People near a robot read its state from a coloured light round the end of the arm, and this part covers the LED strip that makes it. The strip is 3 mm wide and 58.4 mm across; behind it is a centring land of 59.1 mm diameter and 1 mm length, and the space from the shoulder there to the back of the tool flange is 4 mm. The arm's skin is 65.4 mm across, hands and splashes reach the part, and 1,000 are needed a year.

The part must pass light all round and survive knocks, so I chose polycarbonate over more brittle acrylic. It's a plain ring, and at 1,000 a year turning avoids a mould.

The bore is 59.3 mm. That leaves 0.1 mm round the land for adhesive, and 0.45 mm between ring and strip so that the LEDs aren't squeezed. The outside is flush with the arm at 65.4 mm, which makes the wall about 3 mm thick.

It's 3.9 mm long in a 4 mm space, so the tool flange seats on metal and never clamps the plastic. The front outer edge has a 0.5 mm chamfer, because hands touch it there.

The part in FreeCAD (millimetres):

```python
"""Light ring."""

import FreeCAD as App
import Part
from FreeCAD import Vector

LEAD_IN = 0.5             # chamfer at bores, spigots and shaft ends
SKIN = 32.7
LIGHT_RING = 4
LIGHT_BORE = 29.6
RING_PLAY = 0.1

length = LIGHT_RING - RING_PLAY

ring = Part.makeCylinder(SKIN, length)
top_edge = [e for e in ring.Edges if e.CenterOfMass.z > length - 0.01]
ring = ring.makeChamfer(LEAD_IN, top_edge)
ring = ring.cut(Part.makeCylinder(LIGHT_BORE + 0.05, length + 2, Vector(0, 0, -1)))

result = ring
Part.show(result)
```
